Three wires of 3.2 mm run up the middle of a robot joint, inside a motor shaft with a 23 mm bore that spins at 2020 rpm. They need a tube that keeps them off the shaft, turns with the joint's output and also drives the output's position sensor. Taking the output face as zero, the tube is held in a 17 mm H7 bore between −5 and 4.5 mm. A 17 mm ball bearing steadies it from 111.6 to 115.6 mm, and a sensor ring with a 17 mm bore clamps on directly above, 7.2 mm high. A finished lead must pass through, with a plug that measures 13.8 mm across its corners. The wires twist by up to a turn either way. Quantity: 6,000 a year.

Any slip between output and sensor becomes a position error, so the tube is one piece from flange to sensor ring and is pressed in, with no screw or glue. Its foot is 17.04 mm, toleranced h6; in the H7 bore that gives 0.01 to 0.04 mm of grip. A shoulder at 4.5 mm sets the depth.

The bore is 15 mm, which passes the 13.8 mm plug and leaves a wall of about 1 mm at the 17 mm seats. Between them the tube keeps 19.05 mm, the size of the drawn stock, so the long middle needs no turning and is stiffer. It clears the spinning shaft by (23 − 19.05) / 2 = 2 mm.

The upper journal is turned to 16.99 mm, so bearing and sensor ring slide on with little play and run true. It starts 0.8 mm below the bearing. 6063 aluminium is enough, since the tube carries only the drag of twisting wires.

The part in OpenSCAD (millimetres):

```openscad
// Large cable tube.

$fn = 96;

PILOT_DEEP = 7;
LINER_GRIP = 0.04;  // on the diameter: grip of cable tube
TRUE_FIT = 0.012;  // likewise: play of the seat that centres the encoder ring
SPIGOT = 4;
BEARING_WIDE = 7;
SHIM = 0.5;
CARRIER = 2.28;
TUBE_BEARING_WIDE = 4;  // F6703
TUBE_BEARING_FLANGE_THICK = 0.8;
MAGNET_HIGH = 7.2;  // the output encoder's ring and its clamping hub

out_z = 9;
spline = 18;
race = 16;
brim = 3;
end_plate = 5;
stack = 30;
winding = 6;
tube_d = 17;
tube_bar = 19.05;
CABLE_TUBE_WALL = 1;
chamfer = 0.3;

// Its axis is z, from the output face toward the lid
race_z = out_z + spline;
brim_z = race_z + race + 1;
seat_z = brim_z + brim + end_plate;
stack_z = seat_z + 1.5 + winding;
stack_top = stack_z + stack;
brake_z = stack_top + winding + 1;
carrier_z = brake_z + 16;
carrier_top = carrier_z + CARRIER;
magnet_z = carrier_top + TUBE_BEARING_FLANGE_THICK;
tube_z = 2 - PILOT_DEEP;
tube_foot = out_z + SPIGOT - BEARING_WIDE - SHIM - 1;
tube_top = magnet_z + MAGNET_HIGH;

// Its foot is pressed into the output flange up to the shoulder; its top runs in the carrier's bearing and carries the encoder ring.
module cable_tube_section() {
    bore = tube_d / 2 - CABLE_TUBE_WALL;
    body = tube_bar / 2;
    foot = (tube_d + LINER_GRIP) / 2;
    journal = (tube_d - TRUE_FIT) / 2;
    low = tube_z + 0.5;
    neck = magnet_z - TUBE_BEARING_WIDE - 0.8;

    polygon([
        [bore, low],
        [foot - chamfer, low],
        [foot, low + chamfer],
        [foot, tube_foot],
        [body, tube_foot],
        [body, neck],
        [journal, neck],
        [journal, tube_top - chamfer],
        [journal - chamfer, tube_top],
        [bore, tube_top]
    ]);
}

rotate_extrude() cable_tube_section();
```
